- Supports a control pod beside the seat of a ride when the rider leans on it.
- Datum: front end and top face of the seat's side rail, a steel tube. Positions are (mm to the rear, mm up).
- A 3 mm steel side sheet stands flush against the rail's outer face. The part goes inside it. The cushion's side is 15 mm inboard of the sheet.
- The pod bolts to the sheet's outside by three M6 screws at (−67, 193), (−17, 193) and (−42, 132). A 22 mm lead bush passes at (−16, 160), and a small screw head lies at (76, 30).
- The sheet is cut away above 75 mm, from 36 mm rearward, for the rider's arm.
- Load: 500 N down on the pod's outer edge, 156 mm outboard of the part.
- Outdoors. 400 a year.

The load hangs outboard, so it bends the upright sheet sideways with 500 × 0.156 = 78 N m. The 3 mm sheet alone would pass 500 MPa at its narrowest and fold. A second plate inside it is the simplest cure.

At 6 mm thick, and 92 mm wide on a level line across its neck, the plate has a section modulus of 552 mm³ and sees 141 MPa without any help from the sheet. S235 is enough. It leaves 9 mm to the cushion.

The plate stands on the rail for 166 mm, so that the moment goes into the tube through a long weld. From there it narrows and leans forward to the pod, keeping out of the arm opening. Three 6.6 mm holes take the pod's screws. A 28 mm hole clears the lead bush, and a 12 mm one the small screw head.

It is flat, so it is laser-cut complete, then welded in and powder-coated.

CAD program (OpenSCAD, mm):

```openscad
// Pod arm. It stands on the seat rail and backs the seat's side sheet, for a rider who leans on the pod.
// It is drawn flat, with x to the rear and y up; the rail's front end and top face lie at (-186, 830).

$fn = 96;

SEAT_Z = 830;
POD_Y = -228;
CLEAR_6 = 6.6;  // ISO 273 clearance hole
LEAD_BUSH_POD = 22;  // hole in steel that leads pass
POD_ARM = [[-186, SEAT_Z, 0], [-20, SEAT_Z, 0], [-20, 850], [-150, 905], [-170, 1040], [-268, 1040], [-268, 940]];
POD_ARM_THICK = 6;
CHEST_SCREW = [-110, 860];
CHEST_SCREW_HOLE = 12;
POD_SCREWS = [[POD_Y - 25, 1023], [POD_Y + 25, 1023], [POD_Y, 962]];
POD_CABLE = [POD_Y + 26, 990];
eps = 0.1;

function xy(p) = [p[0], p[1]];
function unit(v) = v / norm(v);

// The points of an anticlockwise outline with rounded corners; a corner's third value is its own radius.
function outline(corners, radius = 0) = [
    for (i = [0 : len(corners) - 1])
        let (
            n = len(corners),
            point = xy(corners[i]),
            come = unit(point - xy(corners[(i + n - 1) % n])),
            go = unit(xy(corners[(i + 1) % n]) - point),
            turn = atan2(cross(come, go), come * go),
            r = len(corners[i]) > 2 ? corners[i][2] : radius,
            reach = r * tan(abs(turn) / 2),
            side = sign(turn) * r,
            centre = point - come * reach + side * [-come[1], come[0]],
            steps = r > 0 ? ceil($fn * abs(turn) / 360) : 0
        )
        for (k = [0 : steps])
            let (a = steps > 0 ? turn * k / steps : 0)
            centre + side * [come[1] * cos(a) + come[0] * sin(a),
                             come[1] * sin(a) - come[0] * cos(a)]
];

module hole(diameter, centre) {
    translate([centre[0], centre[1], -eps])
        cylinder(d = diameter, h = POD_ARM_THICK + 2 * eps);
}

difference() {
    linear_extrude(POD_ARM_THICK)
        polygon(outline(POD_ARM, 12));
    for (centre = POD_SCREWS)
        hole(CLEAR_6, centre);
    hole(LEAD_BUSH_POD + 6, POD_CABLE);
    hole(CHEST_SCREW_HOLE, CHEST_SCREW);
}
```
